One housing under a drone's spray tank is to feed two centrifugal pumps. Origin: where the pumps' common axis x crosses the drain's upright axis z; y aft.

- Tank: 36 mm drain neck ending at z 28, with a flat washer 24 x 36 x 4. Two M6 threads face down at y ±30, z 45.5.
- Pumps: covers seat at x ±46, 76 mm across, with an O-ring of 52 x 2 in each cover and four 4.2 mm tapping screws on a 64 circle. The impellers, 44 mm across with straight radial vanes, reach in to x ±30 and turn as mirror images.
- Hoses: two G1/4 fittings, both facing aft.
- Strainer: a 21 x 37 mm cylinder.
- Drain cock: M27 x 2, 11 mm long, from below.

The tank must drain with the strainer clogged, and the strainer must come out without removing the housing. Each pump gives 8 L/min, and 1.8 bar when shut off. Crop chemicals; 20,000 a year.

Putting the pumps back to back lets one upright well feed both through 20 mm eyes. The strainer stands in that well on top of the cock, and liquid passes it from inside to outside. Dirt therefore stays in line with the cock, which drains the tank past any clogging, and the strainer comes out with it.

Glass-filled polypropylene resists the chemicals and is stiff enough at 1.8 bar. It is injection moulded with slides for casings, neck and well; the threads are cut afterwards.

Each casing is round, 50 mm inside, 3 mm clear of the impeller, with walls of about 3 mm. The outlets leave at a tangent, 19 mm above the axis, and both point aft because the pumps mirror each other.

The seat for the drain washer lies 3.2 mm below the neck's end, which squeezes the washer by a fifth. Two ears take the M6 screws, and four lugs behind each flange give the tapping screws 10 mm.

The part in CadQuery (millimetres):

```python
"""Pump body. Plugs onto the tank's drain and feeds two pumps, back to back. Each has the round casing and tangent outlet that suit radial vanes and a small flow."""

from math import radians, tan
import cadquery as cq

DRAFT = 1  # degrees, on moulded and die-cast walls
RIB_ROUND = 0.6
CLEAR = {3: 3.4, 4: 4.5, 5: 5.5, 6: 6.6}  # clearance holes
DRAIN_D = 36
DRAIN_Z = 170
PUMP_TOP = 45.5
PUMP_EAR = 30
PUMP_ROUND = 1.5
PUMP_Z, PUMP_FLANGE, PUMP_RIM, PUMP_LUG, PUMP_CIRCLE = 142, 76, 4, 10, 64
CASING_D, CASING_X, OUTLET_X, OUTLET_Z, OUTLET_END = 50, (29, 46), 35, 19, 50
STUD_THREAD, STUD_DEEP = (13.157, 1.337), 8  # G1/4
STRAINER_D, STRAINER_TOP, WELL_END, COCK_THREAD, COCK_DEEP = 21, 22, -26, (27, 2), 11


def lean(length, angle=DRAFT):
    return abs(length) * tan(radians(angle))


def outline(points):
    """A polygon; a third number rounds that corner."""
    corners = [p[:2] for p in points]
    sketch = cq.Sketch().polygon(corners + corners[:1])
    for p in points:
        if len(p) > 2:
            sketch = sketch.vertices(cq.selectors.NearestToPointSelector((p[0], p[1], 0))).fillet(p[2]).reset()
    return sketch


def upright(x=0, y=0):
    return cq.Workplane("XZ", origin=(x, y, 0))


def along_x(y=0, z=0):
    return cq.Workplane("YX", origin=(0, y, z))


def along_y(x, z):
    return cq.Workplane("XY", origin=(x, 0, z))


def turned(profile, on):
    """Revolves a profile of (radius, height) about the workplane's y axis."""
    return on.placeSketch(outline(profile)).revolve(360, (0, 0, 0), (0, 1, 0), combine=False)


def post(d, z0, z1, on, slope=0):
    return turned([(0, z0), (d / 2, z0), (d / 2 - lean(z1 - z0, slope), z1), (0, z1)], on)


def tapped(thread, used, depth, on):
    """A drilled hole with its thread, from the workplane's origin along its y axis."""
    size, pitch = thread
    r = round(size - pitch, 1) / 2
    return turned([(0, 0), (size / 2, 0), (size / 2, used + 3), (r, used + 3), (r, depth), (0, depth + 0.6 * r)], on)


PUMP_SCREWS = [(PUMP_CIRCLE / 2, 0), (0, PUMP_CIRCLE / 2), (-PUMP_CIRCLE / 2, 0), (0, -PUMP_CIRCLE / 2)]
PUMP_SEAT = DRAIN_Z - PUMP_Z - 3.2


def pump_room(side):
    (x0, x1), r = CASING_X, CASING_D / 2
    return turned([(0, 0), (9.7, 0), (10, side * x0), (r - 0.2, side * x0, PUMP_ROUND), (r, side * x1), (0, side * x1)], along_x())


def pump_neck():
    return turned([(0, STRAINER_TOP), (8.5, STRAINER_TOP), (8.7, PUMP_SEAT), (DRAIN_D / 2 + 0.1, PUMP_SEAT, RIB_ROUND),
                   (DRAIN_D / 2 + 0.4, PUMP_TOP - 1.2), (DRAIN_D / 2 + 1.1, PUMP_TOP), (0, PUMP_TOP)], upright())


def pump_well():
    """The strainer's room. The liquid passes the mesh from within, so the cock below drains tank and dirt however clogged it is; the strainer comes out with the cock."""
    r = STRAINER_D / 2
    return turned([(0, WELL_END), (12.4, WELL_END), (12, STRAINER_TOP - 6), (r + 0.15, STRAINER_TOP - 3),
                   (r + 0.1, STRAINER_TOP), (0, STRAINER_TOP)], upright())


def pump_holes():
    holes = [tapped(COCK_THREAD, COCK_DEEP, STRAINER_TOP - WELL_END - 8, cq.Workplane("XZ", origin=(0, 0, WELL_END)))]
    for k in (1, -1):
        inward = cq.Plane(origin=(k * OUTLET_X, OUTLET_END, OUTLET_Z), xDir=(1, 0, 0), normal=(0, 0, -1))
        holes.append(tapped(STUD_THREAD, STUD_DEEP, 14, cq.Workplane(inward)))
    return holes


cast = False

(x0, x1), r, flange = CASING_X, CASING_D / 2, PUMP_FLANGE / 2
shell = [(13, x0 - 3.2, PUMP_ROUND), (r + 3, x0 - 2.6), (r + 3, x1 - PUMP_RIM - 0.5, RIB_ROUND), (flange, x1 - PUMP_RIM), (flange, x1)]
lug = outline([(r + 1, -4), (flange - 2, -3.7, 3), (flange - 2, 3.7, 3), (r + 1, 4)])

body = turned([(0, WELL_END), (17.5, WELL_END), (17.5, WELL_END + COCK_DEEP), (15.2, WELL_END + COCK_DEEP + 1.5), (15.2, PUMP_SEAT - 3.5, PUMP_ROUND),
               (DRAIN_D / 2 + 3, PUMP_SEAT - 3), (DRAIN_D / 2 + 3, PUMP_TOP), (0, PUMP_TOP)], upright())
for k in (1, -1):
    body = body.union(turned([(0, 0), (13, 0), *((a, k * b, *radius) for a, b, *radius in shell), (0, k * x1)], along_x()))
    for a in range(0, 360, 90):
        body = body.union(
            cq.Workplane("YZ", origin=(k * (x1 - PUMP_RIM), 0, 0))
            .placeSketch(lug)
            .extrude(k * (PUMP_RIM - PUMP_LUG))
            .rotate((0, 0, 0), (1, 0, 0), a)
        )
    body = body.union(post(18, OUTLET_END, 0, along_y(k * OUTLET_X, OUTLET_Z), -0.5))

ears = (
    cq.Workplane("XY")
    .placeSketch(outline([(6, -PUMP_EAR - 8, 5), (19, 0), (6, PUMP_EAR + 8, 5), (-6, PUMP_EAR + 8, 5), (-19, 0), (-6, -PUMP_EAR - 8, 5)]))
    .extrude(PUMP_TOP)
    .intersect(turned([(0, PUMP_TOP), (0, PUMP_TOP - 4.6), (40, PUMP_TOP - 4.2), (40, PUMP_TOP)], upright()))
)
body = body.union(ears)

for y in (-PUMP_EAR, PUMP_EAR):
    body = body.cut(post(CLEAR[6], PUMP_TOP - 5, PUMP_TOP, upright(0, y), -DRAFT))
for k in (1, -1):
    body = body.cut(pump_room(k))
    body = body.cut(post(11, OUTLET_END, 6, along_y(k * OUTLET_X, OUTLET_Z), 0.5))
body = body.cut(pump_neck()).cut(pump_well())
for y, z in PUMP_SCREWS:
    for k in (1, -1):
        body = body.cut(post(3.3, k * (x1 - PUMP_LUG), k * x1, along_x(y, z), -0.5))
if not cast:
    for hole in pump_holes():
        body = body.cut(hole)

result = body
```
